The removable floor of a robot's medicine and meal cabinet has to carry 165 N, hold spills, and lift out by hand through the door to reach the battery below. It lies on a rubber kerb 10 mm wide round an opening of 470 × 330 mm that starts 17 mm from the cabinet's back wall; the side walls are 359.6 mm apart. The door frame starts 506 mm from the back wall, and the closed door stands at 516 mm. Flat side plates, 496 × 20 × 1.5 mm, and two stiffening ribs are welded to it. Trays of 300 × 400 mm stand on it, it is wiped with disinfectant every day, and 200 are needed a year.

Daily disinfectant and watertight welds point to stainless 304, laser-cut and bent from 1.5 mm sheet, the same thickness as the side plates it is welded to.

The floor is 496 × 352 mm, so it covers the kerb on all four sides and still passes between the walls with the side plates on. Its back edge turns up 20 mm. With the sides welded in, that makes a tub of about 3 litres.

The front edge turns up slightly higher and then 12 mm outward as a lip to lift by. The lip reaches through the door frame but stops short of the closed door. Fingers pull on it, so its edge is folded back underneath in a hem pressed flat, its return 6 mm long from the lip's front edge. The return of an open hem would end 2.25 mm from the upright and keep the press brake's punch out of the lip's bend. The flat one leaves 5.25 mm beside the upright for a 30° punch. Its cut edge lies within reach under the lip, so it is rounded to a radius of 0.5 mm before it is folded. The other edges are brushed.

Only the two ends are bent. With separate sides there are no folded corners to seal.

CAD program (OpenSCAD, mm):

```openscad
/* Hatch. With its sides welded on, a tub of 3 litres that lifts out by the hemmed lip at its front.

The origin is the middle of the floor's underside, which lies on the kerb, 252 mm from the cabinet's back wall; +x points to the door, z up. */

$fn = 96;

SHELF = [496, 352, 14];
// the return's length from the lip's front edge, the gap left in the pressed hem, the cut edge's rounding
HEM_L = 6;
HEM_GAP = 0.1;
HEM_EDGE_R = 0.5;
HATCH_T = 1.5;
HATCH_RIM = 20;
HATCH_GRIP = 12;

t = HATCH_T;
half = SHELF[0] / 2 - t / 2;  // to the middle of the upright sheets
bend = 1.5 * t;               // radius of the sheet's middle
inner = bend - t / 2;
outer = bend + t / 2;
fold = t + HEM_GAP / 2;       // outer radius

// Points on an arc about c, from angle a to angle b
function arc(c, r, a, b) =
    let (n = ceil($fn * abs(b - a) / 360))
    [for (i = [0:n]) c + r * [cos(a + (b - a) * i / n), sin(a + (b - a) * i / n)]];

// The section of the sheet, with a hem pressed flat under the lip's end
module hemmed() {
    back_bend = [-half + bend, t / 2 + bend];
    front_bend = [half - bend, t / 2 + bend];
    lip_bend = [half + bend, HATCH_RIM + t - bend];
    hem = [half + HATCH_GRIP - fold, HATCH_RIM + t / 2 - HEM_GAP / 2];
    edge = [half + HATCH_GRIP - HEM_L + HEM_EDGE_R, HATCH_RIM - HEM_GAP];
    edge_up = [0, t / 2 - HEM_EDGE_R];

    polygon(concat(
        [[-half - t / 2, HATCH_RIM]],
        arc(back_bend, outer, 180, 270),
        arc(front_bend, outer, 270, 360),
        arc(lip_bend, inner, 180, 90),
        arc(hem, HEM_GAP / 2, 90, -90),
        // The cut edge under the lip, rounded before it is folded
        arc(edge + edge_up, HEM_EDGE_R, 90, 180),
        arc(edge - edge_up, HEM_EDGE_R, 180, 270),
        arc(hem, fold, -90, 90),
        arc(lip_bend, outer, 90, 180),
        arc(front_bend, inner, 360, 270),
        arc(back_bend, inner, 270, 180),
        [[-half + t / 2, HATCH_RIM]]
    ));
}

rotate([90, 0, 0])
    linear_extrude(height = SHELF[1], center = true)
        hemmed();
```
